Seal the seam of a drone's two-part plastic shell, at nose and tail, against rain and dust.

- The seam is a level ellipse, 348 mm wide and 410 mm long outside.
- The upper shell's edge is 2 mm thick and the lower one's 2.2 mm. Closed, they stand 2 mm apart.
- The strip stays on the lower edge when the upper shell is lifted off.
- It ends at the notches for two arms, which leave the centre 30° to either side of the long axis. Each notch is 45.6 mm wide.
- Nothing may show outside the shell.
- The formed edges may meet slightly out of line.
- 120 a year.

The foam must be closed-cell, since open-cell foam squeezed this little lets rain soak through. The gap is 2 mm, so 3 mm foam is squeezed by a third. That takes up unevenness in formed edges without a hard pull on the shell's screws.

The strip is laser-cut to the seam's curve. A straight strip would bend round it too, with only 1.6% of stretch and squeeze at its edges, but it would have to be steered by hand along a 2.2 mm edge and trimmed at both ends. It is 4.7 mm wide, about twice the edge it is bonded to, and the extra width lies inside. An upper edge that sits a little inward therefore still lands on foam. Outside, the strip stops just short of the shell's face, so nothing stands out. Its edge can still be seen in the 2 mm gap, so the foam is white like the shell. That makes it less plain but doesn't hide it, so the need that nothing may show is missed. To meet it, a thin white band must be glued round the outside of the upper shell, from notch to notch, and hang 2 mm below its edge to cover the gap.

Its ends are cut parallel to the arms, flush with the notches, which makes it about 158 mm across. Nose and tail are alike, so one shape serves both.

The model, in CadQuery:

```python
"""End gasket."""

import cadquery as cq

ARMS = 6
SHELL_A = 174
SHELL_B = 205
COLLAR = 45
NOTCH_PLAY = 0.3
GASKET_W = 5
GASKET_T = 3

notches = (
    cq.Workplane("XY")
    .polarArray(SHELL_A, 0, 360, ARMS)
    .rect(SHELL_A, COLLAR + 2 * NOTCH_PLAY)
    .extrude(GASKET_T)
)

ring = (
    cq.Workplane("XY")
    .ellipse(SHELL_A - 0.3, SHELL_B - 0.3)
    .ellipse(SHELL_A - GASKET_W, SHELL_B - GASKET_W)
    .extrude(GASKET_T)
    .cut(notches, clean=False)
)

result = ring.solids(">Y")
```
